The barrel holds three nested compression springs that relieve a robot's shoulder; they press on its front wall with up to 37 kN in all, and it swings through a small angle on two trunnion bearings between brackets 370 mm apart. Measured forward from the trunnion axis, the springs, 288, 226 and 172 mm in outside diameter, seat at 380, 402 and 410 mm, and the collar of a rod bush bears at 440 mm, with a 50 mm shank reaching 135 mm back inside; the bearings are 62 mm outside and 22 mm wide with outer faces 181 mm either side of the centre, and 120 mm behind the axis a cover with a 306 mm spigot, 8 mm high, takes twelve M10 screws on a 332 mm circle. It works in dust and splashes, is hoisted into place by M10 eye bolts, and 200 are made a year.

Stepped seats, side bosses and a flange in one hollow body call for a casting. At 200 a year that means ductile iron in sand, cast lying on one core that leaves through the open rear.

The front wall is a staircase. Each spring has its own step, whose outer wall centres it with 2.5 to 3 mm to spare. The bush boss runs back inside the inner spring, so the long guide adds nothing to the barrel's length.

The body is 324 mm outside with a 12 mm wall, which leaves the outer spring 6 mm all round. The pull from front wall to trunnions is only 37,000 / 11,760 = 3 MPa, so casting sets the wall, not strength. The 100 mm trunnion bosses carry 18.5 kN each into it.

One corner sets the shape of the shoulder. Round the outer spring's seat a gentler shoulder would thin the wall to 7.3 mm, on a circle 942 mm round. The springs press on average 42 mm inside that circle and could bend the corner with up to 6 × 37,000 × 42 / (942 × 7.3²) = 186 MPa, too near the iron's yield of about 250 MPa for a load that comes and goes. So the outside stands 5 mm further out there, yet within the body's 324 mm: at 12 mm the stress is at most 69 MPa.

Flange, spigot recess, bush bore and bearing seats are machined. The seats are bored 0.02 mm under size to grip the bearings. Two pads on top take the eye bolts. A cast crown would fall 0.7 mm under a 25 mm collar, so the bolts would rock and bend under a slanting pull. The pads are therefore cast 3 mm higher and faced flat in one cut, 177 mm from the barrel's axis.

The part in FreeCAD (millimetres):

```python
"""Balancer barrel. The trunnion axis runs along y through the origin; x points to the rear, so the front wall lies at negative x."""

import math
import FreeCAD as App
import Part
from FreeCAD import Vector

ORIGIN, X, Y, Z = Vector(), Vector(1, 0, 0), Vector(0, 1, 0), Vector(0, 0, 1)
PITCH = {10: 1.5}  # ISO 261 coarse
STOCK = 3
DRAFT = 2
LEAD_IN = 0.5
DRILL_POINT = 140
EDGE_BREAK = 0.5  # chamfers where a hand meets the rim of a cut face


def filleted(points):
    """The face inside a polygon (radius, height[, corner radius]) in the XZ plane, its corners rounded."""
    corners = [Vector(p[0], 0, p[1]) for p in points]
    radii = [p[2] if len(p) > 2 else 0 for p in points]
    edges, ends = [], []
    for k, (corner, r) in enumerate(zip(corners, radii)):
        if not r:
            ends.append((corner, corner))
            continue
        a = (corners[k - 1] - corner).normalize()
        b = (corners[(k + 1) % len(corners)] - corner).normalize()
        half = a.getAngle(b) / 2
        begin, end = corner + a * (r / math.tan(half)), corner + b * (r / math.tan(half))
        middle = corner + (a + b).normalize() * (r / math.sin(half) - r)
        ends.append((begin, end))
    for k, (begin, end) in enumerate(ends):
        if radii[k]:
            a = (corners[k - 1] - corners[k]).normalize()
            b = (corners[(k + 1) % len(corners)] - corners[k]).normalize()
            half = a.getAngle(b) / 2
            middle = corners[k] + (a + b).normalize() * (radii[k] / math.sin(half) - radii[k])
            edges.append(Part.Arc(begin, middle, end).toShape())
        edges.append(Part.LineSegment(end, ends[(k + 1) % len(ends)][0]).toShape())
    return Part.Face(Part.Wire(edges))


def spun(points, at=ORIGIN, way=Z):
    """The half section (radius, height[, corner radius]) revolved about way."""
    solid = filleted(points).revolve(ORIGIN, Z, 360)
    solid.Placement = App.Placement(at, App.Rotation(Z, way))
    return solid


def bore(at, way, d, depth):
    """A round seat from its mouth inward; way points out of the metal. The mouth of a fit is always broken."""
    r = d / 2
    return spun([(0, -depth), (r, -depth), (r, -LEAD_IN), (r + LEAD_IN, 0), (0, 0)], at, way)


def tapped(at, way, m, depth):
    """A tapped hole with its drilled core."""
    core, deep = m - PITCH[m], depth + math.ceil(2 * PITCH[m])
    point = core / 2 / math.tan(math.radians(DRILL_POINT / 2))
    return spun([(0, -deep - point), (core / 2, -deep), (core / 2, -depth), (m / 2, -depth), (m / 2, 1), (0, 1)], at, way)


# maintenance-free spherical plain bearing GE40UK-2RS
BEARING_OUTSIDE, BEARING_WIDTH, BEARING_PROUD = 62, 22, 3
BALL_SEAT = BEARING_OUTSIDE - 0.02
EYE_SHANK = {10: 17}  # DIN 580 eye bolts

BARREL_R, BARREL_WALL, BARREL_NOSE, BARREL_SHOULDER = 162, 12, -440, -353  # the shoulder leaves a full wall round the outer spring's seat
BARREL_FLANGE_R, BARREL_FLANGE_FROM, BARREL_END = 178, 92, 120
BARREL_SPIGOT = 8
TRUNNION_BOSS = 181
SPRING_SEATS, BUSH_BOSS_END = (-380, -402, -410), -304  # each spring has a step of its own
BARREL_PADS, BARREL_PAD_D, BARREL_PAD_TOP = (-218, -18), 56, 177
TRUNNION_BOSS_D = 100
BOLT_CIRCLE, BOLT_COUNT, BOLT_M, BOLT_LENGTH, BOLT_GRIP = 332, 12, 10, 30, 12


def barrel_skin():
    r, rim, end = BARREL_R, BARREL_FLANGE_R, BARREL_END + STOCK
    skin = spun([(0, BARREL_NOSE - STOCK), (48, BARREL_NOSE - STOCK), (r - 30, BARREL_NOSE + 26, 50),
                 (r, BARREL_SHOULDER - 30, 40), (r, BARREL_FLANGE_FROM - 3, 6),
                 (rim, BARREL_FLANGE_FROM, 4), (rim, end), (0, end)], way=X)
    high = TRUNNION_BOSS - r + 20 + STOCK
    far = TRUNNION_BOSS_D / 2 - high * math.tan(math.radians(DRAFT))
    bosses = [Part.makeCone(TRUNNION_BOSS_D / 2, far, high, way * (r - 20), way) for way in (Y, -Y)]
    pads = [Part.makeCone(BARREL_PAD_D / 2 + 2, BARREL_PAD_D / 2, BARREL_PAD_TOP + STOCK - (r - 8), Vector(x, 0, r - 8))
            for x in BARREL_PADS]
    return skin.multiFuse(bosses + pads).removeSplitter()


def barrel_room():
    r, (outer, middle, inner) = BARREL_R - BARREL_WALL, SPRING_SEATS
    return spun([(0, BARREL_NOSE - 50), (22, BARREL_NOSE - 50), (22, BUSH_BOSS_END), (38, BUSH_BOSS_END),
                 (42, inner + 12, 5), (64, inner + 12), (66, inner), (88.5, inner), (89.5, middle), (115.5, middle),
                 (116.5, outer), (147, outer, 2), (r, outer + 30), (r, BARREL_END + 90), (0, BARREL_END + 90)], way=X)


barrel = barrel_skin().cut(barrel_room())

# Facings
high = STOCK + 1
reach = BARREL_PAD_D / 2 + 3
facings = [
    Part.makeCylinder(BARREL_FLANGE_R + 4, high, X * BARREL_END, X),
    Part.makeCylinder(62, high, X * BARREL_NOSE, -X),
    # one cut over both pads, for the collars of the eye bolts
    Part.makeBox(BARREL_PADS[1] - BARREL_PADS[0] + 2 * reach, 2 * reach, high,
                 Vector(BARREL_PADS[0] - reach, -reach, BARREL_PAD_TOP)),
    *(Part.makeCylinder(52, high, way * TRUNNION_BOSS, way) for way in (Y, -Y)),
]
for facing in facings:
    barrel = barrel.cut(facing)

# Bores
barrel = barrel.cut(bore(X * BARREL_END, X, 306, BARREL_SPIGOT + 2))
barrel = barrel.cut(bore(X * BARREL_NOSE, -X, 50, BUSH_BOSS_END - BARREL_NOSE + 1))
seat, floor = BALL_SEAT / 2, BEARING_WIDTH + BEARING_PROUD + 1
for way in (Y, -Y):
    barrel = barrel.cut(spun([(0, -floor), (27, -floor), (27, -BEARING_WIDTH), (seat, -BEARING_WIDTH),
                              (seat, -LEAD_IN), (seat + LEAD_IN, 0), (0, 0)], way * TRUNNION_BOSS, way))

# The rims of the flange and of the pads
rims = [e for e in barrel.Edges
        if abs(e.CenterOfMass.z - BARREL_PAD_TOP) < 0.01
        or (abs(e.CenterOfMass.x - BARREL_END) < 0.01 and e.Length > math.pi * BOLT_CIRCLE)]
barrel = barrel.makeChamfer(EDGE_BREAK, rims)

# Tapped holes
holes = []
for k in range(BOLT_COUNT):
    angle = math.radians(15 + 360 * k / BOLT_COUNT)
    spot = Vector(BARREL_END, BOLT_CIRCLE / 2 * math.cos(angle), BOLT_CIRCLE / 2 * math.sin(angle))
    holes.append(tapped(spot, X, BOLT_M, math.ceil(BOLT_LENGTH - BOLT_GRIP + 2 * PITCH[BOLT_M])))
# For eye bolts, which are taken out again.
holes += [tapped(Vector(x, 0, BARREL_PAD_TOP), Z, 10, EYE_SHANK[10] + 1) for x in BARREL_PADS]

result = barrel.cut(holes)
Part.show(result)
```
